Under a cabinet's ceiling hangs a thin slotted screen that spreads filtered air. Five ribs carry it; design the rib. Sixty are needed a year.

Datum: x forward from the partition, heights down from the ceiling's underside.
- The screen's upper face is 44 down. Both screen and ceiling are polypropylene, and the ribs are to be joined to them for good.
- The space ends at x = 1045, at a door track.
- Stiffeners stand on top of the ceiling at x = 135 and 730.
- The fan blows through an opening from x = 165 to 701. A lamp window lies from 765 to 875.
- Air must pass freely from one side of the rib to the other, or the bays get unequal shares.
- Each rib carries up to 18 N, spread along it, from screen and air pressure. Keep sag under 3 mm.

Welding to polypropylene needs polypropylene. The rib is one flat piece, 1044 long, 44 high and 8 thick, laser-cut; the shape is all in the outline.

A full-height rib would wall the bays off. So it is a strip 15 high along the screen, hung from four feet 24 wide. Between the feet the air has 29 mm of height.

The feet stand at both ends and under the two stiffeners, where the ceiling is stiff. That also keeps them clear of fan opening and lamp window.

The longest gap between feet is 571. It carries 18 × 571 / 1044 = 9.8 N, and with both ends held the strip sags 9.8 × 571³ / (384 × 1300 × 2250) = 1.6 mm at first. Creep adds to that, but the welded screen more than doubles the strip's stiffness. Corners of 10 lead the load from strip to foot.

CAD program (build123d, mm):

```python
"""Screen rib, drawn flat. The partition is at x = -1100, so x is the brief's less 1100; y points up from the ceiling's underside."""

from build123d import *

WALL = 10
SEAT_GAP = 0.5
FRONT = -WALL
HEADER_Z = 1733
TOP_TRACK_W = 45
LEDGE = 20
PARTITION_X = -1100
CEILING_Z = 1780
RIB_X = (-375, -970)
SCREEN_T = 3
SCREEN_X = (PARTITION_X + SEAT_GAP, FRONT - TOP_TRACK_W - SEAT_GAP)
SCREEN_RIB_T, SCREEN_RIB_H, SCREEN_FOOT = 8, 15, 24
CUT = Mode.SUBTRACT


def rect(u0, u1, v0, v1, r=0, mode=Mode.ADD):
    """A rectangle between limits, in the open sketch."""
    window(((u0 + u1) / 2, (v0 + v1) / 2), (abs(u1 - u0), abs(v1 - v0)), r, mode=mode)


def window(at, size, r=0, grow=0, mode=CUT):
    """A rectangle about a middle, grown all round, in the open sketch."""
    with Locations(at):
        if r:
            RectangleRounded(size[0] + 2 * grow, size[1] + 2 * grow, r, mode=mode)
        else:
            Rectangle(size[0] + 2 * grow, size[1] + 2 * grow, mode=mode)


low, (rear, front) = HEADER_Z + SCREEN_T - CEILING_Z, SCREEN_X
with BuildPart() as p:
    with BuildSketch():
        rect(rear, front, low, 0)
        feet = [rear, *sorted(x + (WALL - SCREEN_FOOT) / 2 for x in RIB_X), front - SCREEN_FOOT]
        for x0, x1 in zip(feet, feet[1:]):
            rect(x0 + SCREEN_FOOT, x1, low + SCREEN_RIB_H, LEDGE, 10, CUT)
    extrude(amount=SCREEN_RIB_T / 2, both=True)

result = p.part
```
